- Steadies the free upper end of a vibrating sound transducer in its housing, without passing vibration on.
- That end is a 2.2 kg steel cylinder, 92 mm across, stepped down to a neck 70 mm across and 7 mm high.
- Housing bore: 123 mm, on the same axis.
- The housing's cap has a skirt of 112 mm bore, whose edge stops 8.5 mm above the step.
- Three 2 mm wires must pass from below the pad to inside the skirt.
- Sealed and dry; the transducer works at 2 to 8 kHz and may be carried on its side.
- 20 needed a year.

Anything stiff here would tie the tail to the housing and waste sound, so the pad is cork, which is soft and damps well. It is a flat ring cut from sheet by laser, with no tool to pay for at 20 a year.

The bore is 70 mm, to sit snugly on the neck. The outside is 122.8 mm, 0.1 mm clear of the housing all round. So the ring centres the tail when the transducer lies on its side.

It is 10 mm thick in a gap of 8.5 mm. The cap's skirt presses its rim down by 1.5 mm, and the pad cannot rattle or climb off the neck.

The wires pass through one 8 mm hole, 52 mm from the axis. It spans from 48 to 56 mm, outside the tail's 46 mm radius and just inside the skirt, so neither edge can pinch a wire.

The part in CadQuery (millimetres):

```python
"""Tail pad."""

import cadquery as cq

HOUSING_BORE = 123
TAIL_NECK_D = 70
PAD_T, PAD_WAY, PAD_WAY_R = 10, 8, 52


def washer(outside, bore, thickness):
    return cq.Workplane("XY").circle(outside / 2).circle(bore / 2).extrude(thickness)


pad = washer(HOUSING_BORE - 0.2, TAIL_NECK_D, PAD_T).cut(
    cq.Workplane("XY").center(PAD_WAY_R, 0).circle(PAD_WAY / 2).extrude(PAD_T)
)

result = pad
```
